The rear half of a stove auger drive's gear case supports the shafts' rear ends and carries the motor on its back. Positions are (x, y) in mm from the output axis: an 18 mm output bush at (0, 0); fixed gear pins of 3 mm at (10.8, -63.9) and (-4.2, -68.1), 4 mm at (-15.3, -52.3) and 6 mm at (4.5, -34.2); and the motor at (0, -53.5), located by a 9.03 mm nose and held by three M3 screws at 30°, 150° and 270° on a 22 mm radius. The gears reach 9.8 mm behind the seam with the front half, and six M5 bracket screws may pass at (±32, 29), (±32, -29) and (±32, -79). A terminal block is held by two M3 screws at (±21.5, 29), and an earth screw is needed. At 20 Nm the bush carries 550 N and the 6 mm pin up to 630 N, and a jam gives 2.25 times that. The case holds grease; 60,000 are needed a year.

Many exact seats in a thin, closed shape, 60,000 times a year, point to die-cast aluminium with machined seats. The tray has a 2 mm floor and a rim 2.2 mm thick at the seam, with 2° of draft outside and 3° inside.

Pads and bosses stand 3 mm proud of the back, so only their tops are faced. They also lengthen the seats. The 6 mm pin ends 0.4 mm short of its pad's top, so it is held over 4.95 mm, and 630/(6 x 4.95) gives 21 MPa. A jam makes that 48 MPa, well under the 160 MPa or so at which die-cast A380 yields. Pin holes are reamed 0.02 mm under size for a press fit. The output seat is 5 mm long in a 23 mm collar. The motor's nose enters a 9.08 mm hole.

All seats are cut from the seam side in one set-up, because gear centres depend on them. Six M4 threads and two dowel holes take the front half. The bracket screws have 5.5 mm clearance holes, and the earth screw has its own M4 boss.

The part in FreeCAD (millimetres):

```python
"""Housing. The origin lies on the output axis, 9.5 mm in front of the seam, and Z runs toward the back."""

import FreeCAD as App
import Part
from FreeCAD import Vector
from math import acos, atan2, cos, degrees, dist, radians, sin, tan


def polar(r, angle, centre=(0, 0)):
    return centre[0] + r * cos(radians(angle)), centre[1] + r * sin(radians(angle))


def bearing(a, b):
    return degrees(atan2(b[1] - a[1], b[0] - a[0]))


SIDE, TOP, MIDDLE, BOTTOM = 32, 29, -29, -79
CORNER_R = 4.5
SEAM, BACK, PADS = 9.5, 22, 25
WALL, RIM_W, ROOM_R, LOBE_D = 2, 2.2, 2, 9
DRAFT, DRAFT_IN, EDGE_R, ROOT_R = 2, 3, 0.5, 0.8
FLOOR = BACK - WALL
MOUNT_D = 7.8
CORNERS = [(x, y) for x in (-SIDE, SIDE) for y in (TOP, BOTTOM)]
WAIST = [(-SIDE, MIDDLE), (SIDE, MIDDLE)]
MOUNTS = CORNERS + WAIST
SCREW_X, SCREW_Y = 21.5, -19.5
POSTS = [(-SCREW_X, TOP), (SCREW_X, TOP)]
SCREWS = POSTS + [(-SCREW_X, BOTTOM), (SCREW_X, BOTTOM), (-SIDE, SCREW_Y), (SIDE, SCREW_Y)]
SCREW_D = 4
SCREW_TAPPED = 8.7
DOWELS = [(-SIDE, 12), (SIDE, -60)]
DOWEL_D = 3
DOWEL_SEAT = 7
EARTH = (30.5, 19)
EARTH_TAPPED = 8
PAD_D, POST_PAD_D, REAR_COLLAR_D, REGISTER_PAD_D, REGISTER_D = 8, 6.5, 23, 13, 9.08
THROUGH_D = 5.5  # M5 clearance to ISO 273
TAP_DRILL = 3.3
TAP_ROOM = 1.2
PRESS = 0.02
MESHES = [(0.6, 12, 38), (0.6, 12, 40), (0.7, 12, 43), (0.8, 13, 54), (1.5, 11, 35)]
CENTRES = [m * (p + w) / 2 for m, p, w in MESHES]
CAN_D = 60
OUTPUT_AT, MOTOR_AT = (0, 0), (0, BOTTOM - CORNER_R + CAN_D / 2)
PIN_4 = polar(CENTRES[4], -82.5)
PIN_3 = polar(CENTRES[3], -137.5, PIN_4)
PIN_2 = polar(CENTRES[2], -55, PIN_3)
REACH = dist(MOTOR_AT, PIN_2)
SWING = degrees(acos((CENTRES[0] ** 2 + REACH ** 2 - CENTRES[1] ** 2) / (2 * CENTRES[0] * REACH)))
PIN_1 = polar(CENTRES[0], bearing(MOTOR_AT, PIN_2) + SWING, MOTOR_AT)
AXES = [MOTOR_AT, PIN_1, PIN_2, PIN_3, PIN_4, OUTPUT_AT]
GEARS = {1: (3, 6, 19.3, 5), 2: (3, 6.3, 13.8, 3), 3: (4, 3.8, 13.7, 3.4), 4: (6, 3.8, 19.3, 5.8)}
SHIM, FLOAT = 0.2, 0.15  # DIN 988 shim rings, and the play at each
GAP = SHIM + FLOAT
BUSH_D = 18
MOTOR_SCREW_D = 3
MOTOR_SCREW_HOLE = 3.4
KEY_R = 22
PLATE_HOLES = [polar(KEY_R, a) for a in (30, 150, 270)]
MOTOR_SCREWS = [(x + MOTOR_AT[0], y + MOTOR_AT[1]) for x, y in PLATE_HOLES]
UP = Vector(0, 0, 1)


def boss(d, foot, top, root=ROOT_R):
    """A drafted boss, d across at its top, with a blend at its foot."""
    way, r = (1 if top > foot else -1), d / 2 + abs(top - foot) * tan(radians(DRAFT))
    blend = min(root, abs(top - foot) * 0.6)
    run = blend * tan(radians((90 - DRAFT) / 2))  # from the corner to where the blend ends
    corner = Vector(r, 0, foot)
    centre = Vector(r + run, 0, foot + way * blend)
    on_side = corner + Vector(-run * sin(radians(DRAFT)), 0, way * run * cos(radians(DRAFT)))
    on_foot = Vector(r + run, 0, foot)
    middle = centre + (corner - centre).normalize() * blend
    skirt = r + 1.2 * root
    outline = Part.makePolygon([
        on_foot,
        Vector(skirt, 0, foot),
        Vector(skirt, 0, foot - way / 2),
        Vector(0, 0, foot - way / 2),
        Vector(0, 0, top),
        Vector(d / 2, 0, top),
        on_side,
    ])
    arc = Part.Arc(on_side, middle, on_foot).toShape()
    section = Part.Face(Part.Wire(outline.Edges + [arc]))
    return section.revolve(Vector(0, 0, 0), UP, 360)


def rectangle(grow):
    """The rectangle through the corner mounts, grown on every side, at the seam."""
    return Part.makePlane(2 * (SIDE + grow), TOP - BOTTOM + 2 * grow, Vector(-SIDE - grow, BOTTOM - grow, SEAM))


def drafted(plan, r, face, draft):
    """A plan rounded out by r at the seam, and drawn in by the draft up to a face."""
    height = face - SEAM
    low = plan.makeOffset2D(r).Faces[0]
    high = plan.makeOffset2D(r - height * tan(radians(draft))).Faces[0].translated(Vector(0, 0, height))
    return Part.makeLoft([low.OuterWire, high.OuterWire], True, True)


def tray(face, boss_top, lobes):
    """The drafted shell from the seam to a face, with the six mounting bosses."""
    shell = drafted(rectangle(0), CORNER_R, face, DRAFT)
    slope = tan(radians(DRAFT))
    bosses = []
    for x, y in CORNERS:  # these run on from the shell's corners
        bosses.append(Part.makeCone(CORNER_R - (face - SEAM) * slope, CORNER_R - (boss_top - SEAM) * slope,
                                    boss_top - face, Vector(x, y, face)))
    for x, y in WAIST:
        bosses.append(Part.makeCone(MOUNT_D / 2 + (boss_top - face) * slope, MOUNT_D / 2,
                                    boss_top - face, Vector(x, y, face)))

    discs = []
    for places, d in lobes:
        for x, y in places:
            at = Vector(x, y, SEAM)
            disc = Part.Face(Part.Wire(Part.makeCircle(d / 2 + ROOM_R, at)))
            # each circle starts on its outer side, so that no lobe is split
            discs.append(disc.rotated(at, UP, 180) if x < 0 else disc)
    plan = rectangle(CORNER_R - RIM_W - ROOM_R).cut(discs).Faces[0]
    room = drafted(plan, ROOM_R, face - WALL, DRAFT_IN)
    room = room.makeFillet(ROOT_R, [e for e in room.Edges if e.CenterOfMass.z > face - WALL - 0.01])
    return shell.multiFuse(bosses).cut(room)


def drill(places, d, bottom, depth):
    return [Part.makeCylinder(d / 2, depth, Vector(x, y, bottom)) for x, y in places]


bosses = []
for places, d in ([OUTPUT_AT], REAR_COLLAR_D), ([MOTOR_AT], REGISTER_PAD_D), (MOTOR_SCREWS + [EARTH], PAD_D):
    for x, y in places:
        bosses.append(boss(d, BACK, PADS).translated(Vector(x, y, 0)))
for x, y in POSTS:
    bosses.append(boss(POST_PAD_D, BACK, PADS, root=EDGE_R).translated(Vector(x, y, 0)))
for n, (d, front, rear, wide) in GEARS.items():
    at = Vector(*AXES[n], 0)
    bosses.append(boss(2 * d, FLOOR, rear + GAP).translated(at))
    bosses.append(boss(d + 3, BACK, PADS).translated(at))

housing = tray(BACK, PADS, [(MOUNTS + DOWELS + SCREWS + [EARTH], LOBE_D)])
housing = housing.multiFuse(bosses).removeSplitter()

holes = []
for places, d in ([OUTPUT_AT], BUSH_D), ([MOTOR_AT], REGISTER_D), (MOUNTS, THROUGH_D), (MOTOR_SCREWS, MOTOR_SCREW_HOLE), (POSTS, MOTOR_SCREW_D):
    holes += drill(places, d, SEAM - 1, PADS - SEAM + 2)
for n, (d, front, rear, wide) in GEARS.items():
    holes += drill([AXES[n]], d - PRESS, SEAM - 1, PADS - SEAM + 2)
holes += drill(DOWELS, DOWEL_D - PRESS, SEAM, DOWEL_SEAT)
holes += drill(SCREWS, SCREW_D, SEAM, SCREW_TAPPED)
holes += drill(SCREWS, TAP_DRILL, SEAM, SCREW_TAPPED + TAP_ROOM)
holes += drill([EARTH], SCREW_D, PADS - EARTH_TAPPED, EARTH_TAPPED)
holes += drill([EARTH], TAP_DRILL, PADS - EARTH_TAPPED - TAP_ROOM, EARTH_TAPPED + TAP_ROOM)

result = housing.cut(holes)
Part.show(result)
```
